- Job: one half of a transformer's magnetic loop. It carries 21 µWb peak at 100 kHz through a bobbin, then returns half on either side.
- Datums: the bobbin's axis, and the plane where this piece meets an identical one.
- Bobbin: round bore 17.0 mm; its flanges need 36.1 mm clear across, and its end needs 17.7 mm clear from the plane.
- Clips: bear on the outside, 24.5 to 24.9 mm from the plane, with 50 N in all, shared between the two return paths.
- Room: 49.8 mm long, 16.7 mm deep, both centred on the axis.
- Closed pair: at least 4,000 nH for one turn, at most 2 W lost, no direct current.
- Indoors; the piece may reach 100 °C.
- Finishing takes at most 0.5 mm off a face per pass.
- Needed: 1,000,000 a year.

At 100 kHz the flux calls for a material with high permeability and little eddy loss, so this is manganese-zinc ferrite, dry-pressed along the bobbin's axis and fired.

The post is 16.3 mm in diameter: with ±0.4 mm of firing scatter it still enters the bore. Its 209 mm² runs at 21 µWb / 209 mm² = 0.10 T. Each return path needs half that section. The back, 6.6 mm thick, has 106 mm². The legs have 107 mm² each, because their inner faces follow the round flange on a 37.0 mm circle.

The post is as wide as the back, so the back's sides lean in 0.25 mm towards the floor; otherwise the ledge beside the post would taper to nothing. Bevels end in 0.1 mm flats to spare the punch.

Air at the joint costs inductance, so all three ends are ground in one plane, 24.7 mm from the ground back. The blank can carry extra stock on both. The back's 0.4 mm bevel guards against chipping.

The model, in OpenSCAD:

```openscad
// Core half. An E with a round post, standing on its back; the blank has grinding stock there and on the three ends.

$fn = 192;

LENGTH = 49.0;  // as fired, between the clips: 49.8 at most
HEIGHT = 24.7;  // to the ground ends
DEPTH = 16.3;
POST_D = 16.3;  // enters the bobbin's 17.0 bore
WINDOW_D = 37.0;  // across the leg arcs, round the bobbin's flanges: 36.1 at least
WINDOW_H = 18.1;  // from the floor to the ground ends: 35.4 at least for the pair
OPENING = 34.2;  // between the lands at the ends of the arcs
BACK = HEIGHT - WINDOW_H;
CORNER_R = 0.5;  // long corners of the legs
BACK_BEVEL = 0.4;  // round the back's outer face, against chipping
BEVEL_R = 0.8;  // its corners, which stay round through the grinding stock
FLOOR_BEVEL = 0.25;  // the rim round each floor
BEVEL_ANGLE = 45;
PUNCH_FLAT = 0.1;  // each bevel ends in a flat, so that its punch has no feather edge
RELIEF = 0.25;  // the back's sides lean in toward the floor, and the post runs out in them
RELIEF_Z = 1.0;  // where the lean begins
RIM_Z = BACK - FLOOR_BEVEL;  // where it ends
FLOOR_W = DEPTH - 2 * RELIEF;
back_stock = 0.0;
end_stock = 0.0;
eps = 0.01;

module round_corners(r) {
    offset(r = r) offset(delta = -r) children();
}

// Full-width foot of the back, and its bevelled outer face
module foot() {
    translate([0, 0, BACK_BEVEL])
        linear_extrude(height = RELIEF_Z - BACK_BEVEL)
            round_corners(CORNER_R) square([LENGTH, DEPTH], center = true);

    h = BACK_BEVEL + back_stock;
    hull()
        for (x = [-1, 1], y = [-1, 1])
            translate([x * (LENGTH / 2 - PUNCH_FLAT - BEVEL_R),
                       y * (DEPTH / 2 - PUNCH_FLAT - BEVEL_R), -back_stock])
                cylinder(h = h, r1 = BEVEL_R - h * tan(BEVEL_ANGLE), r2 = BEVEL_R);
}

// Relieved back, from leg to leg
module relieved_back() {
    rotate([90, 0, 90])
        linear_extrude(height = WINDOW_D + 2 * CORNER_R, center = true)
            polygon([[-DEPTH / 2, RELIEF_Z], [DEPTH / 2, RELIEF_Z],
                     [FLOOR_W / 2, RIM_Z], [-FLOOR_W / 2, RIM_Z]]);
}

// Two hollowed legs and the post
module legs_and_post() {
    translate([0, 0, RELIEF_Z])
        linear_extrude(height = HEIGHT + end_stock - RELIEF_Z) {
            round_corners(CORNER_R)
                difference() {
                    square([LENGTH, DEPTH], center = true);
                    circle(d = WINDOW_D);
                    square([OPENING, DEPTH + 2 * eps], center = true);
                }
            circle(d = POST_D);
        }
}

// Centres of the fillets between the floor's arcs and lands
floor_r = WINDOW_D / 2 - PUNCH_FLAT;
fillet_r = CORNER_R + PUNCH_FLAT;
fillet_x = OPENING / 2 - PUNCH_FLAT + fillet_r;
fillet_y = sqrt(pow(floor_r + fillet_r, 2) - pow(fillet_x, 2));
fillet_a = atan2(fillet_y, fillet_x);

function arc(c, r, a0, a1, n) =
    [for (i = [0 : n]) let (a = a0 + (a1 - a0) * i / n) c + r * [cos(a), sin(a)]];

// One end of the floors' outline, drawn in by inset
function floor_end(inset) =
    let (x = OPENING / 2 - PUNCH_FLAT - inset,
         y = FLOOR_W / 2 - PUNCH_FLAT - inset,
         main = arc([0, 0], floor_r - inset, -fillet_a, fillet_a, 32))
    concat(
        [[x, -y]],
        arc([fillet_x, -fillet_y], fillet_r + inset, 180, 180 - fillet_a, 12),
        [for (i = [1 : len(main) - 2]) main[i]],
        arc([fillet_x, fillet_y], fillet_r + inset, 180 + fillet_a, 180, 12),
        [[x, y]]
    );

function floor_outline(inset) =
    let (end = floor_end(inset)) concat(end, [for (p = end) -p]);

// A floor on each side of the post, bevelled all round
module floors() {
    slope = tan(BEVEL_ANGLE);
    bottom = floor_outline(-eps * slope);
    top = floor_outline(FLOOR_BEVEL * slope);
    n = len(bottom);
    difference() {
        polyhedron(
            points = concat([for (p = bottom) [p[0], p[1], RIM_Z - eps]],
                            [for (p = top) [p[0], p[1], BACK]]),
            faces = concat([[for (i = [0 : n - 1]) i]],
                           [[for (i = [n - 1 : -1 : 0]) n + i]],
                           [for (i = [0 : n - 1])
                               [i, n + i, n + (i + 1) % n, (i + 1) % n]]),
            convexity = 4
        );
        translate([0, 0, RIM_Z - 2 * eps])
            cylinder(h = FLOOR_BEVEL + 3 * eps,
                     r1 = POST_D / 2 + PUNCH_FLAT - 2 * eps * slope,
                     r2 = POST_D / 2 + PUNCH_FLAT + (FLOOR_BEVEL + eps) * slope);
    }
}

union() {
    foot();
    relieved_back();
    legs_and_post();
    floors();
}
```
